First gear of a small robot's drive, pushed onto the motor's shaft. Heights are in mm from the motor's mounting face.

- Shaft: 2 mm, knurled, ending at 11.8.
- It drives a moulded wheel of 34 teeth, module 0.6, 20 degrees, profile shift -0.25, at 13.8 mm centres. The wheel's teeth lie from 6.3 to 8.6.
- Reduction in this mesh: about 2.8.
- Motor screw heads reach up to 3.4; the gearbox wall lies at 9.0.
- Up to 11,500 rpm; 2.8 N mm when the motor stalls.
- The gearbox is closed blind: this gear slides into mesh endways, far end first.
- Greased, indoors, and quiet enough for a classroom.

The centre distance and the 34-tooth wheel leave 12 teeth: 0.6 x (34 + 12) / 2 = 13.8 mm. So few teeth would be undercut, so I give them a profile shift of +0.25. It thickens their roots and cancels the wheel's shift, so the centres stay put.

At stall the teeth carry only 2.8 / 3.6 = 0.8 N. Moulded acetal is strong enough, and it runs quietly in grease.

The gear is 4.5 mm long although the wheel is only 2.3 mm wide. The extra length grips the shaft. The bore is 1.95 mm, 0.05 mm tight on the shaft's nominal 2 mm, and it opens to 2.5 mm at the motor end to start the press. A 0.5 mm chamfer on the tooth tips at the far end eases the gear into mesh as the box closes, but can't do it alone. The tip radii overlap by 4.35 + 10.65 - 13.8 = 1.2 mm, so 0.7 mm of flat tooth end can still land on the wheel's teeth. Hold the box lightly shut and turn its output a little until the teeth drop in; only then drive the screws.

The model, in CadQuery:

```python
"""Motor pinion. z = 0 is its far end, 8.6 mm from the motor's mounting face; the motor lies toward -z."""

import math
import cadquery as cq

LEAD_IN = 0.5  # chamfers that guide a piece home
MODULE = 0.6
PINION_N = 12
SHIFT = 0.25
BACKLASH = 0.12
PINION_FACE = 4.5
PINION_BORE = 1.95
MOTOR_SHAFT_D = 2


def tan(degrees):
    return math.tan(math.radians(degrees))


def polar(r, degrees, about=(0, 0)):
    return about[0] + r * math.cos(math.radians(degrees)), about[1] + r * math.sin(math.radians(degrees))


def turned(points):
    """A revolve about z of (radius, z) points."""
    return cq.Workplane("XZ").polyline(points).close().revolve(360, (0, 0), (0, 1))


def gear_outline(teeth, shift, z, phase=0.0):
    """Involute teeth, 20 degrees, with a tooth phase pitches on from +x."""
    pitch = MODULE * teeth / 2
    base, tip, root = pitch * math.cos(math.radians(20)), pitch + MODULE * (1 + shift), pitch - MODULE * (1.25 - shift)
    involute = lambda r: math.degrees(math.tan(a := math.acos(min(base / r, 1))) - a)
    thickness = MODULE * (math.pi / 2 + 2 * shift * tan(20)) - BACKLASH / 2
    half = lambda r: math.degrees(thickness / 2 / pitch) + involute(pitch) - involute(r)
    radii = (root, (max(base, root) + tip) / 2, tip)
    sketch = cq.Workplane("XY", origin=(0, 0, z)).moveTo(*polar(root, 360 * phase / teeth - half(root)))
    for k in range(teeth):
        mid = 360 * (k + phase) / teeth
        rising, falling = [[polar(r, mid + way * half(r)) for r in radii] for way in (-1, 1)]
        sketch = sketch.threePointArc(rising[1], rising[2]).lineTo(*falling[2]).threePointArc(falling[1], falling[0])
        if k < teeth - 1:
            sketch = sketch.lineTo(*polar(root, mid + 360 / teeth - half(root)))
    return sketch.close()


tip = MODULE * (PINION_N / 2 + 1 + SHIFT)
pinion = (
    gear_outline(PINION_N, SHIFT, -PINION_FACE)
    .extrude(PINION_FACE)
    .cut(turned([(tip - LEAD_IN, 0), (tip + LEAD_IN, 0), (tip + LEAD_IN, -2 * LEAD_IN)]))  # bevels the tooth tips at the far end, to ease it into mesh
    .cut(turned([(0, 0), (PINION_BORE / 2, 0), (PINION_BORE / 2, 0.3 - PINION_FACE), (MOTOR_SHAFT_D / 2 + 0.25, -PINION_FACE), (0, -PINION_FACE)]))
)

result = pinion
```
